- Two of these hold a robot's front cover on its sliding carrier. Cleaners lift the cover off by hand to reach the brush.
- Above: the cover's flat underside, plastic, 15 mm above the carrier's top. No screw may show outside.
- Below: a hole in the carrier, 10.5 mm wide and 15.8 mm deep, 150 mm from the middle. On one side it is a slot, 12.5 mm long.
- A 12 x 4 mm magnet lies flush in the carrier's top, 18 mm nearer the middle. Its partner belongs in this part.
- Load: knocks of up to 100 N along the floor.
- The same part should fit left and right.
- 400 a year.

With no screw allowed through the cover, the block is bonded on. A pad of 22 x 40 mm, 3 mm thick, gives the adhesive its area. Two round columns, 16 mm thick and tied by a 3 mm web, bridge the gap; they are 14.9 mm high and leave 0.1 mm for the adhesive.

Under the outer column a 10 mm peg, 12 mm long, locates the cover. Its last 3 mm taper to 7 mm, so it finds the hole blind. A knock of 100 N, about 6 mm below the root, bends it with 600 / 98 = 6 MPa, which PA12 takes easily.

The inner column has a pocket for the magnet, flush with its foot, so the two magnets meet face to face. The magnets only hold the cover down; the peg takes the knocks.

The shape is symmetrical about the line through peg and magnet, so turned by half a turn it fits the other side. It is sintered, without a tool.

CAD program (CadQuery, mm):

```python
"""Head block. Bonded under the head cover's top, with a peg and a magnet, so that the cover lifts off by hand.

The origin lies on the peg's axis, level with the carrier's top; z points up, and the robot's middle is 150 away toward -y.
"""

import cadquery as cq

WALL = 3
HEAD_TOP = 122
HEAD_FRAME_TOP = 88
GUIDE_Y = 150
CARRIER_Z = (HEAD_FRAME_TOP + 0.2, 104)
PEG_Y = GUIDE_Y
PEG_D = 10
PEG_L = 12
MAGNET_Y = 132
MAGNET = (12, 4)

inward, high = MAGNET_Y - PEG_Y, HEAD_TOP - WALL - CARRIER_Z[1] - 0.1

plate = (
    cq.Workplane("XY", origin=(0, (inward - 2) / 2, high - 3))
    .rect(22, 22 - inward)
    .extrude(3)
    .edges("|Z")
    .fillet(3)
)
posts = (
    cq.Workplane("XY")
    .pushPoints([(0, 0), (0, inward)])
    .circle((MAGNET[0] + 4) / 2)
    .extrude(high)
)
rib = cq.Workplane("XY").center(0, inward / 2).rect(3, -inward).extrude(high)
peg = (
    cq.Workplane("XZ")
    .polyline([
        (0, -PEG_L),
        ((PEG_D - 3) / 2, -PEG_L),
        (PEG_D / 2, 3 - PEG_L),
        (PEG_D / 2, 0),
        (0, 0),
    ])
    .close()
    .revolve(360, (0, 0), (0, 1))
)
magnet = cq.Workplane("XY").center(0, inward).circle((MAGNET[0] + 0.2) / 2).extrude(MAGNET[1])

result = plate.union(posts).union(rib).union(peg).cut(magnet)
```
